In a cleaning robot, a steel top frame carries the push handle, and a single post behind the water tank holds up the frame's rear. Take the centre of the post's foot, a level steel plate, as datum. The centre of the post's upper end lies 443 mm above it and 54 mm forward, on the frame's underside, which rises 8 degrees toward the rear.

Along the line between the two centres, the tank's wall is 17 mm ahead, and near the top the lower edge of a frame leg is 12.5 mm behind. Two M5 screws come down through the frame just behind the post's centre, 29 mm to either side; their holes are drilled and tapped after welding. People at the handle load the post with 320 N sideways or 300 N forward, 422 mm above the foot. Damp air; 2,000 a year.

Room is short fore and aft and between the screws, and the load is mostly bending, so a rectangular steel tube suits: 25 mm deep, 50 mm wide, 2 mm wall. The depth leaves about 4 mm to the tank, and the post just meets the lower edge of the frame's leg. The width leaves 1.5 mm to each screw. The weld takes up more than that, so the holes are drilled and tapped through its edge.

Sideways load gives 320 × 422 / 3,350 = 40 MPa at the foot. Forward load, if this post took all of it, gives 300 × 422 / 2,250 = 56 MPa. S235 yields at 235 MPa.

The post leans forward by 7 degrees. Sawing the foot end at that angle, and the top end 1 degree off square, lets both ends sit flat for welding, with no other shaping. The frame's leg hides the rear seam at the top, so there the post is welded on its other three sides and along the leg's lower edge. A 4.5 mm hole in one side, 40 mm up, vents the closed tube during welding and in the coating oven.

The model, in CadQuery:

```python
"""Rear post. The origin is the centre of its foot end; z runs up along the tube, which leans 7 degrees forward in the robot, and x points to the rear."""

import math
import cadquery as cq

BODY_WALL = 6
DECK_Z, DECK_SLOPE = 952, 8  # top of the cover that lies on the frame: its height above the floor at the robot's x = 0, and its slope
PLATE = 6
SHELF = 6
REAR_SHELF_Z = 525
POST, POST_WALL, POST_VENT = 25, 2, (40, 4.5)
REAR_POST = (294, 240, 50)


def post_line(xs, shelf):
    """Length and lean of a post between its foot on a shelf and the top frame."""
    low, top = shelf + PLATE, DECK_Z + xs[1] * math.tan(math.radians(DECK_SLOPE)) - (BODY_WALL + SHELF) / math.cos(math.radians(DECK_SLOPE))
    lean = math.degrees(math.atan2(xs[1] - xs[0], top - low))
    return math.hypot(xs[1] - xs[0], top - low), lean


xs = REAR_POST
shelf = REAR_SHELF_Z

length, lean = post_line(xs, shelf)
bore = (
    cq.Workplane("XY", origin=(0, 0, -10))
    .rect(POST - 2 * POST_WALL, xs[2] - 2 * POST_WALL)
    .extrude(length + 20)
    .edges("|Z")
    .fillet(POST_WALL)
)

# side view between the sloping foot and top ends
foot_rise = POST * math.tan(math.radians(lean))
top_rise = POST * math.tan(math.radians(lean + DECK_SLOPE))
side = (
    cq.Workplane("XZ")
    .polyline([(-POST, -foot_rise), (POST, foot_rise), (POST, length + top_rise), (-POST, length - top_rise)])
    .close()
    .extrude(xs[2], both=True)
)

vent = (
    cq.Workplane("XZ", origin=(0, xs[2] / 2, POST_VENT[0]))
    .circle(POST_VENT[1] / 2)
    .extrude(2 * POST_WALL)
)

tube = (
    cq.Workplane("XY", origin=(0, 0, -10))
    .rect(POST, xs[2])
    .extrude(length + 20)
    .edges("|Z")
    .fillet(2 * POST_WALL)
    .cut(bore)
    .intersect(side)
    .cut(vent)
)

result = tube
```
